A drone's arming button, 11 × 22 × 8 mm, has to stand above the electronics deck so that a gloved thumb can press it, with up to 50 N, through an opening of 12 × 23 mm in the cover. From the deck's top, the cover's underside is 29.9 mm up at the button's centre and falls 1.6° toward the tail; the cover is 1.4 mm thick, and a foam ring round the button, 3 mm wide and 3 mm thick, must be squeezed to 2 mm against it to keep rain out. The deck has 2.4 mm holes 11 mm to either side of the centre and a 16 × 6 mm slot between them for the button's cable, and 100 posts are needed a year.

Height comes first. A column 24 mm tall puts the button's top at 32 mm, 0.7 mm proud of the cover's outer face at 31.3 mm.

The column has the button's own outline, 11 × 22 mm, with 1.6 mm walls. It is hollow from end to end, so the cable comes straight up from the slot. Its section of 92 mm² sees only 0.5 MPa under 50 N.

Round the button stands a collar, 3 mm wide with 0.2 mm of play. Its top is cut parallel to the sloping cover at 27.9 mm, which leaves the foam its 2 mm all the way round. The foam does not close the 0.2 mm gap inside the collar, which would lead rain down the hollow column and through the slot. The button is therefore set in a bead of neutral silicone round its foot, which seals the gap and holds the button down.

Two ears, 7 mm high, take thread-forming screws from under the deck.

Sintered PA12, built upright, makes the sloped seat and the overhanging collar in one piece, with no tool to pay for at 100 a year.

The part in CadQuery (millimetres):

```python
"""Button post. Lifts the arming button to its opening in the cover."""

import cadquery as cq

WALL = 1.6
PILOT_D, PILOT_L, SMALL_BOSS_D = 1.8, 7, 6  # for 2.2 thread-forming screws
PUSH_GAP = 0.2
CROSS_TOP = -6
COVER_T = 1.4
RIDGE_FRONT, RIDGE_REAR = (24, -92, 33), (32.5, 276, 23)
BUTTON_Y, BUTTON_W, BUTTON_L, BUTTON_H, BUTTON_R = 118, 11, 22, 8, 2
DECK_T = 2
POST_H = 24
POST_SCREW_X = 11
BUTTON_SEAL_W = 3
BUTTON_SEAL_FITTED = 2
SIDES = (-1, 1)


def level(z):
    return cq.Workplane("XY", origin=(0, 0, z))


RIDGE_SLOPE = (RIDGE_REAR[2] - RIDGE_FRONT[2]) / (RIDGE_REAR[1] - RIDGE_FRONT[1])
UNDER_RIDGE = RIDGE_FRONT[2] + RIDGE_SLOPE * (BUTTON_Y - RIDGE_FRONT[1]) - COVER_T - CROSS_TOP - DECK_T
BUTTON_SEAL_SEAT = cq.Plane(
    origin=(0, 0, UNDER_RIDGE - BUTTON_SEAL_FITTED), xDir=(1, 0, 0), normal=(0, -RIDGE_SLOPE, 1)
)


def button_block(z, height, margin=0.0, radius=BUTTON_R):
    """A block with the button's outline, drawn out by margin, with its upright edges rounded."""
    return (
        level(z)
        .rect(BUTTON_W + 2 * margin, BUTTON_L + 2 * margin)
        .extrude(height)
        .edges("|Z")
        .fillet(radius)
    )


def button_collar(z):
    """A band round the arming button."""
    band = button_block(z, BUTTON_H, BUTTON_SEAL_W + PUSH_GAP, BUTTON_R + BUTTON_SEAL_W)
    return band.cut(button_block(z, BUTTON_H, PUSH_GAP))


screws = [(side * POST_SCREW_X, 0) for side in SIDES]
flange = button_block(POST_H - WALL, WALL, BUTTON_SEAL_W + PUSH_GAP, BUTTON_R + BUTTON_SEAL_W)
above_seat = cq.Workplane(BUTTON_SEAL_SEAT).rect(4 * BUTTON_L, 4 * BUTTON_L).extrude(2 * BUTTON_H)
feet = level(0).slot2D(2 * POST_SCREW_X + SMALL_BOSS_D, SMALL_BOSS_D).extrude(PILOT_L)
hollow = level(0).rect(BUTTON_W - 2 * WALL, BUTTON_L - 2 * WALL).extrude(POST_H)
pilots = level(0).pushPoints(screws).circle(PILOT_D / 2).extrude(PILOT_L)

post = (
    button_block(0, POST_H)
    .union(flange)
    .union(button_collar(POST_H))
    .cut(above_seat)
    .union(feet)
    .cut(hollow)
    .cut(pilots)
)

result = post
```
